- Function: the fixed seat of a relief valve's pilot ball, and the guide for the piece that presses on the ball.
- Datum: end face of the valve's sleeve; plus is toward the setting screw.
- Sleeve, below 0: 9 mm bore, to be sealed. The main piston's end rests at -8.8 and needs at least 1.5 mm of travel. Its 6 mm spring bears on this part.
- Valve body, above 0: 13 mm bore up to a shoulder at 3.0, with an 8.5 mm hole beyond. Sleeve and shoulder clamp the part.
- Ball: 4 mm, pressed down by 113 N at most. It must then lift at 272 bar.
- Ball guide: 5.42 mm shank, lower end at 2.4 when shut, to be guided over at least 5 mm. Its 8 mm flange starts at 9.2.
- Spilled pilot oil must escape sideways into the 13 mm bore.
- 315 bar below, mineral oil; 1,000 a year.

The ball hammers its seat, so the part is case-hardened 16MnCr5, turned and ground, with the seat lapped. The load sets the seat's bore: 113 N ÷ 27.2 MPa = 4.15 mm², or 2.3 mm diameter. A 1.2 mm hole below it damps the ball.

The spigot is 7 mm long and leaves the piston 1.8 mm of travel. Its groove holds an O-ring and a backup ring. At 315 bar it pushes 2.0 kN into the 12 mm head, which is 3 mm thick to fill the gap to the shoulder.

Guiding the ball from the same piece keeps seat and guide on one axis. The 8 mm tube has a 5.5 mm bore and ends at 8.5, so it holds the shank over nearly 6 mm and stays clear of the flange. A 1.5 mm cross hole lets the pilot oil out beside the ball.

The part in FreeCAD (millimetres):

```python
"""Pilot seat."""

import FreeCAD as App
import Part
from FreeCAD import Vector

GLAND_DEPTH = 1.4
GLAND_WIDTH = 2.4
BACKUP_WIDTH = 1.2
PLAY = 0.08
END_CHAMFER = 0.3


def gland(bore, z):
    """An O-ring groove from z upward, in a land that fits the bore."""
    land, root, width = bore - PLAY, bore - 2 * GLAND_DEPTH, GLAND_WIDTH + BACKUP_WIDTH
    return [(land, z), (root, z), (root, z + width), (land, z + width)]


def spigot_end(bore, z):
    """The chamfered lower end of a land that fits the bore."""
    return [(bore - PLAY - 2 * END_CHAMFER, z), (bore - PLAY, z + END_CHAMFER)]


SHOULDER_Z = 5
SLEEVE_TOP = 2
SPOOL_BORE = 9
SEAT_HEAD_D, SEAT_HEAD, SEAT_SPIGOT, SEAT_GLAND_Z, SEAT_TUBE_D, SEAT_TOP = 12, SHOULDER_Z - SLEEVE_TOP, 7, -6, 8, 8.5
PILOT_D, PILOT_EDGE, DAMPING_D, DAMPING_TOP, WELL_D, VENT_D, VENT_Z = 2.3, -0.5, 1.2, -5, 5.5, 1.5, 1.5
SEAT_OUT = [*spigot_end(SPOOL_BORE, -SEAT_SPIGOT), *gland(SPOOL_BORE, SEAT_GLAND_Z), (SPOOL_BORE - PLAY, 0), (SEAT_HEAD_D, 0),
            (SEAT_HEAD_D, SEAT_HEAD), (SEAT_TUBE_D, SEAT_HEAD), (SEAT_TUBE_D, SEAT_TOP - END_CHAMFER), (SEAT_TUBE_D - 2 * END_CHAMFER, SEAT_TOP)]
SEAT_IN = [(DAMPING_D, -SEAT_SPIGOT), (DAMPING_D, DAMPING_TOP), (PILOT_D, DAMPING_TOP), (PILOT_D, PILOT_EDGE),
           (WELL_D, PILOT_EDGE), (WELL_D, SEAT_TOP)]


def section(outside, inside):
    """The half section of a turned piece, to revolve about z."""
    points = [Vector(d / 2, 0, z) for d, z in outside + inside[::-1]]
    return Part.Face(Part.makePolygon(points + points[:1]))


seat = section(SEAT_OUT, SEAT_IN).revolve(Vector(0, 0, 0), Vector(0, 0, 1), 360)
vent = Part.makeCylinder(VENT_D / 2, 2 * SEAT_HEAD_D, Vector(-SEAT_HEAD_D, 0, VENT_Z), Vector(1, 0, 0))

result = seat.cut(vent)
Part.show(result)
```
